The last bend of a robot's water cannon turns in a geared swivel and carries the nozzle. z runs up the swivel's axis from its seat; x is the way out.

- Fixed bores round it: 72 (to z 8) and 75.2 (z 8 to 18.5) for water and grease seals, with a weep at z 10; 81.2 (z 67 to 80) for a weather seal.
- Bearings, 75 bore: z 24–34 and 50–66. The upper one takes the outward thrust.
- Worm wheel between them, 75.08 bore, key 6 × 6 × 14 on the −x side.
- Outlet at z 137: male 2.5-7.5 NH thread, 77.9 × 25, from x 126.
- Stop screw heads at radius 56, z 80–86.
- One M5 cable clip on the bend's back.
- 40 L/s; 10 bar, tested at 16; recoil 1.6 kN.
- 200 a year.

A curved passage with a spigot, a lug and a clip seat is a casting's job. Two hundred a year won't repay metal moulds, so it is sand-cast in A356 round a core, then machined where it seals or turns.

The bore is 60, for 14 m/s, round a bend of 60 mm radius. Outside it is 76, an 8 mm wall that leaves metal for the grooves. The thinnest place, under the water seal, keeps 3.6 mm.

The spigot steps up from 71.8 to 75 and 81, so each O-ring reaches its own bore through wider ones. Bearings and wheel stack against the shoulder at z 66, and a circlip below z 24 holds them. On test it carries 6.5 kN on a groove 1.5 deep, 19 MPa.

A lug 18 wide on the −x side reaches radius 60 and meets the stop screws. It is cut off at z 81, clear of the cover.

The model, in CadQuery:

```python
"""Outlet elbow."""

import math
import cadquery as cq

PIPE_D = 76
BORE = 64
SLEW_Z = 535
ELEVATION_Z = 672
BEND_R = 60
STOP_LUG_Z = 86
STOP_LUG_R = 9
JOINT_REACH = ELEVATION_Z - SLEW_Z
BARREL = 126
HOUSING_H = 70
COVER_T = 10
WORM_Z = 42
WATER_SEAL_Z = 5
WEEP_Z = 10
GREASE_SEAL_Z = 14.5
LOWER_BEARING_Z = 24
SHOULDER_Z = 66
WEATHER_SEAL_Z = 75.5
COVER_TOP = HOUSING_H + COVER_T
HOSE_D = 77.9
HOSE_LEN = 25
HOSE_NECK = 73
HOSE_RELIEF = 6
PITCH = {5: 0.8}


def clip_groove(d, z):
    """The groove for a DIN 471 ring that begins at z."""
    bottom, width = {15: (14.3, 1.1), 20: (19, 1.3), 25: (23.9, 1.3), 75: (72, 2.65)}[d]
    return [(d / 2, z), (bottom / 2, z), (bottom / 2, z + width), (d / 2, z + width)]


def groove(r, root, middle, width):
    return [(r, middle - width / 2), (root, middle - width / 2), (root, middle + width / 2), (r, middle + width / 2)]


CLIP_R = PIPE_D / 2 + 7
CLIP_OFFSET = (BEND_R + CLIP_R) / math.sqrt(2)
CLIP_SEAT = (BEND_R - CLIP_OFFSET, 0, JOINT_REACH - BEND_R + CLIP_OFFSET)
ELBOW_CLIP = cq.Plane(CLIP_SEAT, (1, 0, 1), (-1, 0, 1))


def elbow_run(d, start, end):
    """A round section up the joint's axis from start, round the bend and along +x to end."""
    path = (
        cq.Workplane("XZ")
        .moveTo(0, start)
        .lineTo(0, JOINT_REACH - BEND_R)
        .tangentArcPoint((BEND_R, BEND_R))
        .lineTo(end, JOINT_REACH)
    )
    return cq.Workplane("XY", origin=(0, 0, start)).circle(d / 2).sweep(path)


def rounded_section(points, corner, r):
    """A closed half section (radius, height) with one corner filleted."""
    return (
        cq.Sketch()
        .polygon([*points, points[0]])
        .vertices(cq.selectors.NearestToPointSelector((*corner, 0)))
        .fillet(r)
    )


def elbow_body(end):
    """With a collar over the bearings, a lug that meets the stops, and a seat for a cable clip."""
    collar = (
        cq.Workplane("XZ")
        .polyline([(0, SHOULDER_Z), (42.5, SHOULDER_Z), (42.5, COVER_TOP + 3), (35, COVER_TOP + 10), (0, COVER_TOP + 10)])
        .close()
        .revolve(360, (0, 0, 0), (0, 1, 0))
    )
    lug = (
        cq.Workplane(cq.Plane((0, 0, STOP_LUG_Z), (0, 1, 0), (0, 0, 1)))
        .placeSketch(rounded_section([(0, 33), (STOP_LUG_R, 33), (STOP_LUG_R, 59), (0, 60)], (STOP_LUG_R, 59), 3))
        .revolve(360, (0, 0, 0), (0, 1, 0))
    )
    clip_boss = (
        cq.Workplane(cq.Plane(CLIP_SEAT, (1, 0, 1), (0, -1, 0)))
        .placeSketch(rounded_section([(0, -11), (15, -11), (10.5, -3), (10, 0), (0, 0)], (10.5, -3), 3))
        .revolve(360, (0, 0, 0), (0, 1, 0))
    )
    # The crease between the clip's seat and the bend is filleted
    return (
        elbow_run(PIPE_D, 1, end)
        .union(collar)
        .union(lug)
        .union(clip_boss)
        .edges(cq.selectors.BoxSelector((-30, -20, 125), (10, 20, 165)))
        .edges("not (%LINE or %CIRCLE)")
        .fillet(4)
    )


SPIGOT_GROOVES = [(35.9, 33.6, WATER_SEAL_Z, 4), (37.5, 35.2, GREASE_SEAL_Z, 4), (40.5, 38.15, WEATHER_SEAL_Z, 4)]


def elbow_spigot(body):
    """Cuts the spigot: grooves for three O-rings and a DIN 471 circlip, the bearings' seat, and the worm wheel's keyway."""
    water, grease, weather = (groove(*sizes) for sizes in SPIGOT_GROOVES)
    waste = (
        cq.Workplane("XZ")
        .polyline([(64, 1), (35.4, 1), (35.9, 1.5), *water, (35.9, WEEP_Z), (37.5, WEEP_Z), *grease,
                   *clip_groove(75, LOWER_BEARING_Z - 2.65), (37.5, SHOULDER_Z),
                   (40.5, SHOULDER_Z), *weather, (40.5, COVER_TOP + 1), (64, COVER_TOP + 1)])
        .close()
        .revolve(360, (0, 0, 0), (0, 1, 0))
    )
    keyway = cq.Workplane("YZ", origin=(-40, 0, WORM_Z)).slot2D(14, 6, 90).extrude(6)
    return body.cut(waste).cut(keyway)


r = HOSE_D / 2
hose_tail = (
    cq.Workplane(cq.Plane((BARREL, 0, JOINT_REACH), (0, 1, 0), (0, 0, -1)))
    .polyline([(0, 0), (HOSE_NECK / 2, 0), (HOSE_NECK / 2, HOSE_RELIEF), (r, HOSE_RELIEF), (r, HOSE_LEN - 2), (r - 2, HOSE_LEN), (0, HOSE_LEN)])
    .close()
    .revolve(360, (0, 0, 0), (0, 1, 0))
)

# Blind tapped hole; the core hole runs three pitches further
thread = cq.Workplane(ELBOW_CLIP).circle(5 / 2).extrude(-8.5)
core = cq.Workplane(ELBOW_CLIP).circle((5 - PITCH[5]) / 2).extrude(-8.5 - 3 * PITCH[5])

elbow = (
    elbow_body(BARREL)
    .union(hose_tail)
    .cut(thread)
    .cut(core)
    .cut(elbow_run(BORE - 4, 1, BARREL + HOSE_LEN))
)

result = elbow_spigot(elbow)
```
